- 100,000 a year, for a servo motor: covers the soldered power connections on top of the housing and keeps them dry to IP65.
- Datum: the housing's top flat, and distances behind the motor's mounting face.
- Housing: ends at 53 mm. M2.5 threads at 12.5 mm either side of centre, 43 mm back. A notch in the flat, 18 mm wide, from 43.5 mm to the housing's end, is filled flush with resin.
- Gasket: 1 mm nitrile, to be held at 0.75 mm.
- Inside: a board tab 14 mm wide and 7 mm high, at 46.7 to 47.9 mm, and an M2.5 earth screw 11.3 mm to one side, 34.7 mm back.
- Behind the housing: a bracket's tab, 16 mm wide and 9.8 mm high, to 58.5 mm. It needs covering but not sealing.
- Lead: 7 mm, leaving forward with its centre 5.25 mm above the flat. A rubber bush, 11.4 mm wide and 4 long, and an 8.2 × 1.5 mm ferrule come on it.
- Room: 25 to 58.5 mm back, where the encoder cover's gasket begins, 38 mm wide, 14 mm high.

The lead is soldered before the cap goes on, so the cap must drop over it from above. Its front has a notch, open at the bottom, and the whole inside is formed by one core. It is moulded in PBT-GF30 V0, 1.5 mm thick.

The outside is 34 mm wide at the foot, 10.8 mm high, and runs from 30 to 58.2 mm back. A cross wall ends the sealed room at 52.8 mm, so the gasket's closed sealing line lies on the housing, and on the resin that fills its notch, and not over the joint to the bracket. Behind it the cap is only a shroud.

Ribs inside box in the bush and ferrule. The 11 mm box squeezes the bush round the lead, and the ferrule is too wide to pass either way.

Stops of 5 mm, 0.75 mm high, limit the gasket's squeeze at the two screws. Between them the cap can bend. The gasket presses least beside the lead, so the seal there needs a test on a hot motor.

CAD program (build123d, mm):

```python
"""Lead cap."""

import math
from build123d import *

FRAME_END = -53
BRACKET_END = -58.5
CORE_DRAFT = 3
MOULD_DRAFT = 1
CLEAR_M25 = 2.9
GASKET_GAP = 0.75
CAP_STOP_D = 5
CAP_W, CAP_TOP_W, CAP_SHOULDER, CAP_H, CAP_FRONT, CAP_WALL = 34, 28.5, 4.3, 10.8, -30, 1.5
CAP_SCREWS, CAP_NOTCH, CAP_SEAT = [(12.5, 43), (-12.5, 43)], 5.6, 1.8  # across, and behind the mounting face
CAP_END = -BRACKET_END - 0.3
CAP_SEAL_END = -FRAME_END - 0.2  # a cross wall ends the sealed room on the frame; behind it the cap only shrouds the bracket's tab
POWER_LEAD_D, POWER_LEAD_H, POWER_BUSH = 7, 4.5, (11, 4)
FERRULE_L = 1.5
CAP_RIB, BUSH_END = 1.2, -CAP_FRONT + CAP_WALL + POWER_BUSH[1] + 0.2
BUSH_BOX_END = BUSH_END + FERRULE_L + 0.3
CUT = Mode.SUBTRACT


def rect(x0, x1, y0, y1, r=0):
    return polygon([(x0, y0, r), (x1, y0, r), (x1, y1, r), (x0, y1, r)])


def polygon(points):
    """A sketch through (x, y) or (x, y, corner radius)."""
    area = sum(p[0] * q[1] - p[1] * q[0] for p, q in zip(points, [*points[1:], points[0]]))
    with BuildSketch() as sketch:
        Polygon(*[p[:2] for p in (points if area > 0 else points[::-1])], align=None)
        for x, y, r in (p for p in points if len(p) > 2 and p[2]):
            fillet(sketch.vertices().sort_by_distance((x, y, 0))[0], r)
    return sketch.sketch


def discs(d, centres=((0, 0),)):
    with BuildSketch() as sketch:
        with Locations(*centres):
            Circle(d / 2)
    return sketch.sketch


def slot(a, b, w):
    with BuildSketch() as sketch:
        SlotCenterPoint(((a[0] + b[0]) / 2, (a[1] + b[1]) / 2), b, w)
    return sketch.sketch


def pad(sketch, z0, z1, draft=0, mode=Mode.ADD, plane=Plane.XY):
    """Extrudes the sketch from z0 to z1 of the plane; with draft it narrows on the way."""
    solids = [Solid.extrude(face, (0, 0, abs(z1 - z0))) for face in sketch.faces()]
    if draft:
        solids = [s.draft(s.faces().sort_by(Axis.Z)[1:-1], Plane.XY, draft) for s in solids]
    add([(s if z1 > z0 else s.mirror(Plane.XY)).moved(plane.location * Pos(0, 0, z0)) for s in solids], mode=mode)


def pocket(sketch, z0, z1, draft=0, plane=Plane.XY):
    pad(sketch, z0, z1, draft, CUT, plane)


def tan(angle):
    return math.tan(math.radians(angle))


ALONG_Y = Plane.ZX  # sketch in (z, x), depth along y


def cap_body(inset, front=-CAP_FRONT, rear=CAP_END):
    """The lead cap's outside, or a room in it; x across, y rearward from the mounting face, z up from its gasket."""
    top = CAP_H - inset
    levels = [(0, CAP_W / 2 - inset), (CAP_SHOULDER - 0.2 * inset, CAP_W / 2 - inset - 0.1), (top, CAP_TOP_W / 2 - 0.7 * inset)]
    with BuildPart() as body:
        loft([Pos(0, 0, z) * rect(-half, half, front + z * tan(2 if front < CAP_SEAL_END else 0.6), rear - z * tan(0.6)) for z, half in levels], ruled=True)
    return body.part


def cap_notches():
    with BuildPart() as notches:
        for x, y in CAP_SCREWS:
            pad(slot((x, y), (2 * x, y), CAP_NOTCH + 0.3), CAP_H, CAP_SEAT, MOULD_DRAFT)
        pad(discs(CLEAR_M25, CAP_SCREWS), CAP_SEAT, -GASKET_GAP)
    return notches.part


def cap_room():
    with BuildPart() as room:
        add([cap_body(CAP_WALL, -CAP_FRONT + CAP_WALL, CAP_SEAL_END - CAP_WALL), cap_body(CAP_WALL, CAP_SEAL_END, CAP_END + 1)])
        for x, y in CAP_SCREWS:
            pocket(slot((x, y), (2 * x, y), CAP_NOTCH + 2.9), CAP_H, 0, MOULD_DRAFT)
            side = math.copysign(1, x)  # ribs box the bush and the ferrule in
            rib = [(POWER_BUSH[0] / 2, -CAP_FRONT), (POWER_BUSH[0] / 2 + CAP_RIB, -CAP_FRONT), (POWER_BUSH[0] / 2 + CAP_RIB, BUSH_BOX_END + CAP_RIB),
                   (POWER_LEAD_D / 2 + 0.2, BUSH_BOX_END + CAP_RIB), (POWER_LEAD_D / 2 + 0.2, BUSH_BOX_END), (POWER_BUSH[0] / 2, BUSH_BOX_END)]
            pocket(polygon([(side * u, v) for u, v in rib]), CAP_H, 0, 0.6)
        r = POWER_LEAD_D / 2 + 0.2
        pad(polygon([(0, -r - 0.1), (POWER_LEAD_H + r, -r, r - 0.1), (POWER_LEAD_H + r, r, r - 0.1), (0, r + 0.1)]), -CAP_FRONT - 1, -CAP_FRONT + CAP_WALL + 1, plane=ALONG_Y)
    return room.part


with BuildPart() as cap:
    add(cap_body(0))
    chamfer(cap.faces().sort_by(Axis.Z)[-1].edges(), 0.4)
    add(cap_room(), mode=CUT)
    pad(discs(CAP_STOP_D, CAP_SCREWS), 0, -GASKET_GAP, CORE_DRAFT)
    add(cap_notches(), mode=CUT)

result = cap.part
```
